A sprung dust lid on a coupler block turns on this part. Measured from the block's middle, two cheeks run from 42.5 to 48.5 mm on either side, the near one bored 4.1 mm and the far one 3.8 mm; the lid's walls, bored 4.3 mm, stand from 38 to 41.5 mm, and two coil springs of 5 mm inside diameter lie between them. The springs load it with a few tens of newtons. It has to go in from the near side through everything in one push, stay put under vibration, and come out again with a hand punch when a spring is changed. The place is wet and muddy, and 5,000 a year are wanted.

The two cheek bores differ, which lets one plain pin hold itself. It is a 97 mm length of 4 mm bright bar in 303 stainless, flush with the cheeks, and needs no clip or head that mud could work loose.

The leading 7.8 mm is turned down and knurled, far enough under size that the knurl, which raises the metal, measures 3.84 mm over its crests. That nose passes the near cheek's 4.1 mm bore freely and bites only in the far one, where it is 0.04 mm oversize. The rest of the pin stays smooth for the lid and the springs. A punch on the nose drives it back out.

A 0.8 mm chamfer on the nose finds the bores, and the tail has 0.3 mm. The lid's walls stand 1 mm from the cheeks, so the lid loads the pin in shear, and only the springs bend it a little.

CAD program (FreeCAD, mm):

```python
"""Hinge pin."""

import FreeCAD as App
import Part
from FreeCAD import Vector

BLOCK_W = 97
HINGE_D, KNURL_D, KNURL_L = 4, 3.84, 7.8  # one pin, knurled at its leading end, which a punch drives out again

HINGE_END = BLOCK_W / 2

profile = Part.makePolygon([
    Vector(0, 0, -HINGE_END),
    Vector(KNURL_D / 2 - 0.8, 0, -HINGE_END),
    Vector(KNURL_D / 2, 0, -HINGE_END + 0.8),
    Vector(KNURL_D / 2, 0, KNURL_L - HINGE_END - 0.2),
    Vector(HINGE_D / 2, 0, KNURL_L - HINGE_END),
    Vector(HINGE_D / 2, 0, HINGE_END - 0.3),
    Vector(HINGE_D / 2 - 0.3, 0, HINGE_END),
    Vector(0, 0, HINGE_END),
    Vector(0, 0, -HINGE_END),
])
result = Part.Face(profile).revolve(Vector(0, 0, 0), Vector(0, 0, 1), 360)

Part.show(result)
```
